- Driven gear of a 10:1 right-angle stage, running both ways in grease.
- Datum: plane of the driving pinion's axis, square to this gear's axis; heights away from the pinion.
- Pinion: three right-hand threads, 7.8 mm lead, 10° cone, 8.5 mm at its large end, 1.5 mm deep, with flanks 25° from square to its axis and gaps 0.3 mm wide at the floor. Seen from this gear's back with the pinion's large end down, its axis passes 8 mm to the left of this gear's axis; the large end is 17.3 mm along it and the small end 8.3 mm.
- Own shaft: 10.02 mm seat with a 3 × 3 × 8 key. A shim meets the gear at height 8.
- A parallel shaft 32.4 mm away is 27 mm thick, and 29.5 mm from height 7.5 to 9.
- Torque 1.4 N m running, 3.3 N m in a jam.
- No gear generator or lapping machine; smallest ball mill 1 mm.
- Yearly number: 4,000.

Three threads at 10:1 call for 30 teeth. Without a generator, each gap is milled with a 1 mm ball to the shape that the pinion's thread sweeps. The flanks have 0.1 mm backlash, tip relief and crowning, so contact stays off the edges. 16MnCr5 is turned and milled soft, then hardened and barrel-polished in place of lapping.

The teeth lie between 27 and 36 mm across. At 18 mm radius the rim clears the 27 mm shaft by 0.9 mm. At the 29.5 mm shoulder it would overlap by 0.35 mm, so the back edge has a 1.7 mm chamfer, which leaves about 0.6 mm.

The hub is 16 mm across and 10 mm long. It extends 2 mm below the datum, for a longer grip on the shaft than the 3.5 mm web could give. The keyway's corners leave 1.4 mm of hub wall.

CAD program (CadQuery, mm):

```python
"""Ring gear. z = 0 is the plane of the pinion's axis; the teeth face -z."""

import math
import cadquery as cq

MOTOR_LENGTH = 82
FLANGE = 80
OUTPUT_HEIGHT = MOTOR_LENGTH + FLANGE / 2
OUTPUT_Y = -15
MOTOR_Y = 7
HYPOID_OFFSET = 8
MODULE = 0.8
PINION_TEETH, WHEEL_TEETH = 27, 54
CENTRES = MODULE * (PINION_TEETH + WHEEL_TEETH) / 2
MIDDLE_Y = MOTOR_Y + HYPOID_OFFSET
MIDDLE_DROP = math.sqrt(CENTRES**2 - (MIDDLE_Y - OUTPUT_Y) ** 2)
MIDDLE_HEIGHT = OUTPUT_HEIGHT - MIDDLE_DROP
LEAD_IN = 0.5
STARTS, RING_TEETH = 3, 30
WORM_LEAD, WORM_CONE, WORM_FLANK = 7.8, 10, 25  # the flanks lean 25 degrees from square to the axis
WORM_TIP, WORM_DEPTH, WORM_GAP = 8.5, 1.5, 0.3  # the large end, the teeth's depth and the width of a gap's floor
WORM_PITCH = WORM_LEAD / STARTS
WORM_FROM = 92.5
RING_OUTSIDE, RING_INSIDE, RING_BORE, RING_HUB = 36, 27, 10, 16
RING_TOE, RING_HEEL = 2, 2.9  # the face cone's inner and outer edge, from the pinion's axis
WORKING_DEPTH, ROOT_CLEARANCE, HYPOID_BACKLASH = 1.15, 0.4, 0.1
TIP_RELIEF, CROWNING = 0.008, 0.004  # they keep the contact off the teeth's edges: 1300 MPa at most under the rated torque
RING_HUB_END, RING_WEB, RING_BACK, RING_CHAMFER = -2, 4.5, 8, 1.7
RING_KEY = (3, 8, 1.8, 1.4, 3)


def slope(angle, length):
    return length * math.tan(math.radians(angle))


def turned(profile):
    """A ring or shaft from its half section: (diameter, z) all round."""
    return cq.Workplane("XZ").polyline([(d / 2, z) for d, z in profile]).close().revolve(360, (0, 0, 0), (0, 1, 0))


def worm_tip(z):
    """The radius of the pinion's face cone at z along the pinion's own axis: its large end is at WORM_FROM, and this gear's axis passes at MIDDLE_HEIGHT."""
    return WORM_TIP / 2 - slope(WORM_CONE, z - WORM_FROM)


def along_tooth(radius):
    """0 at the toe of the ring's teeth, 1 at their heel."""
    return (2 * radius - RING_INSIDE) / (RING_OUTSIDE - RING_INSIDE)


def ring_face(radius):
    return RING_TOE + (RING_HEEL - RING_TOE) * along_tooth(radius)


def ring_flank(radius, depth, side):
    """The furthest angle that the pinion's tooth sweeps in the ring, to one side (1 or -1), at this radius and this depth under the ring's face."""
    screw = WORM_LEAD / (2 * math.pi)
    feed, z, angles = screw * RING_TEETH / STARTS, ring_face(radius) + depth, []
    for step in range(-200, 201):
        across = step / 50
        x = across - HYPOID_OFFSET
        y = -math.sqrt(radius**2 - x**2)
        under_tip = worm_tip(MIDDLE_HEIGHT + y) - math.hypot(z, across)
        if under_tip > -0.1:
            half_gap = (WORM_GAP / 2 + slope(WORM_FLANK, WORM_DEPTH - under_tip)) / (1 + side * slope(WORM_FLANK, slope(WORM_CONE, 1)))
            play = HYPOID_BACKLASH / 2 + TIP_RELIEF * (2 * under_tip / WORKING_DEPTH - 1) ** 2 + CROWNING * (2 * along_tooth(radius) - 1) ** 2
            angles.append(math.atan2(y, x) + (y - screw * math.atan2(across, z) + side * (WORM_PITCH / 2 - half_gap + play)) / feed)
    return max(angles) if side > 0 else min(angles)


def gap_section(radius):
    """Both flanks and the round root of a tooth gap, in the plane that is square to this radius."""
    middle = (ring_flank(radius, WORKING_DEPTH, -1) + ring_flank(radius, WORKING_DEPTH, 1)) / 2

    def point(depth, side):
        aside = 0
        for _ in range(3):
            reach = radius / math.cos(aside)
            aside = ring_flank(reach, depth, side) - middle
        out = radius / math.cos(aside)
        return cq.Vector(out * math.cos(middle + aside), out * math.sin(middle + aside), ring_face(reach) + depth)

    low, high = ([point(WORKING_DEPTH * k / 8, side) for k in range(-1, 9)] for side in (-1, 1))
    root = cq.Edge.makeThreePointArc(low[-1], (low[-1] + high[-1]) / 2 + cq.Vector(0, 0, ROOT_CLEARANCE), high[-1])
    points = [*low, *root.positions([k / 6 for k in range(1, 6)]), *high[::-1]]
    return cq.Wire.assembleEdges([cq.Edge.makeSpline(points, parameters=list(range(len(points)))), cq.Edge.makeLine(high[0], low[0])])


def ring_gap():
    """One spiral tooth gap, lofted from inside the toe to beyond the heel."""
    return cq.Solid.makeLoft([gap_section(RING_INSIDE / 2 + (RING_OUTSIDE - RING_INSIDE) * k / 16) for k in range(-1, 10)])


def keyway(key, diameter, start, end):
    """A broached keyway toward +x."""
    return cq.Workplane("XY", origin=(0, 0, start)).box(diameter / 2 + key[3], key[0], end - start, centered=(False, True, False))


ring = turned([(RING_BORE + 2 * LEAD_IN, RING_BACK), (RING_BORE, RING_BACK - LEAD_IN), (RING_BORE, RING_HUB_END), (RING_HUB - 1, RING_HUB_END), (RING_HUB, RING_HUB_END + 0.5),
               (RING_HUB, RING_WEB), (RING_INSIDE, RING_WEB), (RING_INSIDE, RING_TOE), (RING_OUTSIDE, RING_HEEL),
               (RING_OUTSIDE, RING_BACK - RING_CHAMFER), (RING_OUTSIDE - 2 * RING_CHAMFER, RING_BACK)])
ring = ring.cut(keyway(RING_KEY, RING_BORE, RING_HUB_END, RING_BACK))

gap = ring_gap()
gaps = cq.Workplane("XY").polarArray(0, 0, 360, RING_TEETH).eachpoint(lambda loc: gap.moved(loc))

result = ring.cut(gaps)
```
